This upper housing of a hand valve hangs the valve in a 20.5 mm panel hole (panel up to 6 mm, held by a 4 mm nut) and guides a spring-loaded stem. Heights run from its underside, which sits on a 30 mm square body and is pulled down by four M3 screws on a 21 mm square, 80 to 120 N each, reaching 3.7 mm in. A retainer of 17.8 mm diameter stands 1.5 mm in, and the underside squeezes a 19 x 2 mm O-ring round it to 1.5 mm; the 6.9 mm stem has a 16.5 mm collar with flats 14 mm apart, at 2 to 4 mm when shut, which lifts 2.1 mm and must not turn; a 13 mm spring reaches from the collar to 21 mm; a 6.5 x 1.5 mm O-ring seals the stem, and above it a 15 x 1.5 mm ring ends flush with the top at 26 mm and takes 103 N from a cam. Any leak inside must show behind the panel. Acid fumes, 80 °C, 5,000 a year.

Fumes and volume point to moulded PP. The hollow is cored from below, and two side splits form the M20 x 1 thread on the neck. The neck is 15.5 mm long, so panel and nut take 10 and leave room.

The spring reaches up into the neck in a 14 mm bore, centred on a 9 mm boss under the roof. Above it the guide is reamed to 7 mm after moulding, as the stem needs closer play than a drafted core leaves. The O-ring lies in a 9.3 mm gland, which squeezes it 20% and spares the stem a groove.

Flats 14.3 mm apart key the collar, and a step at 6.6 mm stops it 0.5 mm beyond its working lift. An 18 mm register centres the retainer. Holes for heat-set inserts take the screws, since threads in PP would creep. The 1.4 mm vent is drilled at 8.7 mm, under the 10.5 mm flange top and so behind the panel.

CAD program (build123d, mm):

```python
"""Bonnet."""

from math import radians, tan
from build123d import *

WIDTH, BEVEL = 30, 1
FLANGE_H = 10.5
NECK_H = 15.5
BONNET_H = FLANGE_H + NECK_H
WALL = 2
ROOT = 0.5
DRAFT = 0.5  # degrees
SLOPE = tan(radians(DRAFT))
NECK_D = 20
NECK_EDGE = 0.6
VENT_D, VENT_Z = 1.4, 8.7
SCREW_SQUARE = 21
INSERT_D = 4
INSERT_HOLE_L = 7.5
LEAD_IN = 0.3  # on the edge that the O-ring passes
REGISTER_D, REGISTER_H = 18, 1.6
KEY_W, KEY_H = 14.3, 6.6
SPRING_ROOM_D, ROOF_Z = 14, 21
BOSS_D, BOSS_H = 9, 2  # centres the spring's upper end
GUIDE_D, GUIDE_CORE = 7, 6.4
POCKET_H = FLANGE_H - 3.5
GLAND_D, GLAND_W = 9.3, 2
RECESS_D = 15.2
GLAND_RING_T = 1.5
RECESS_Z = BONNET_H - GLAND_RING_T
GLAND_Z = RECESS_Z - GLAND_W
UP = (Align.CENTER, Align.CENTER, Align.MIN)
CORNERS = [(i * SCREW_SQUARE / 2, j * SCREW_SQUARE / 2) for i, j in ((-1, -1), (1, -1), (1, 1), (-1, 1))]


def square():
    """The bevelled outline that the bonnet shares with the body."""
    with BuildSketch() as outline:
        Rectangle(WIDTH, WIDTH)
        chamfer(outline.vertices(), BEVEL)
    return outline.sketch


def turned(*points):
    """A solid of revolution about Z from (diameter, z) points."""
    with BuildPart() as solid:
        with BuildSketch(Plane.XZ):
            Polygon(*[(d / 2, z) for d, z in points], align=None)
        revolve(axis=Axis.Z)
    return solid.part


def pocket(length, width, depth):
    """What a mould's core takes out from below: drafted, with round corners."""
    with BuildPart() as core:
        with BuildSketch():
            RectangleRounded(length, width, 1.6 * ROOT)
        extrude(amount=depth, taper=DRAFT)
        fillet(core.edges().group_by(Axis.Z)[-1], ROOT)
    return core.part


drilled = True

with BuildPart() as bonnet:
    extrude(square(), FLANGE_H, taper=DRAFT)
    Cylinder(NECK_D / 2, BONNET_H, align=UP)
    chamfer(bonnet.edges().sort_by(Axis.Z)[-1], NECK_EDGE)
    add(turned((0, 0), (SPRING_ROOM_D, 0), (SPRING_ROOM_D - 2 * SLOPE * ROOF_Z, ROOF_Z), (BOSS_D, ROOF_Z), (BOSS_D, ROOF_Z - BOSS_H),
               (GUIDE_CORE, ROOF_Z - BOSS_H), (GUIDE_CORE - 0.1, GLAND_Z), (0, GLAND_Z)), mode=Mode.SUBTRACT)  # spring room and cored stem guide
    add(turned((0, GLAND_Z), (GLAND_D, GLAND_Z), (GLAND_D, RECESS_Z - LEAD_IN), (GLAND_D + LEAD_IN, RECESS_Z), (RECESS_D, RECESS_Z),
               (RECESS_D, BONNET_H), (0, BONNET_H)), mode=Mode.SUBTRACT)  # O-ring gland and the gland ring's recess
    with BuildSketch():  # flats key the stem's collar; the step above it limits the lift
        Circle(REGISTER_D / 2)
        Rectangle(KEY_W, 2 * REGISTER_D, mode=Mode.INTERSECT)
    extrude(amount=KEY_H, taper=DRAFT, mode=Mode.SUBTRACT)
    Cylinder(REGISTER_D / 2, REGISTER_H, align=UP, mode=Mode.SUBTRACT)
    with PolarLocations((WIDTH + REGISTER_D) / 4, 4):  # cored between the inserts
        add(pocket((WIDTH - REGISTER_D) / 2 - 2 * WALL, SCREW_SQUARE - INSERT_D - 2 * WALL, POCKET_H), mode=Mode.SUBTRACT)
    with Locations(*CORNERS):
        Cone(INSERT_D / 2 + SLOPE, INSERT_D / 2 - SLOPE * (INSERT_HOLE_L - 1), INSERT_HOLE_L, align=UP, mode=Mode.SUBTRACT)
    if drilled:
        Hole(GUIDE_D / 2)
        with Locations(Plane((0, 0, VENT_Z), z_dir=(-1, 0, 0))):  # vent and leak tell-tale
            Cylinder(VENT_D / 2, WIDTH, align=UP, mode=Mode.SUBTRACT)

result = bonnet.part
```
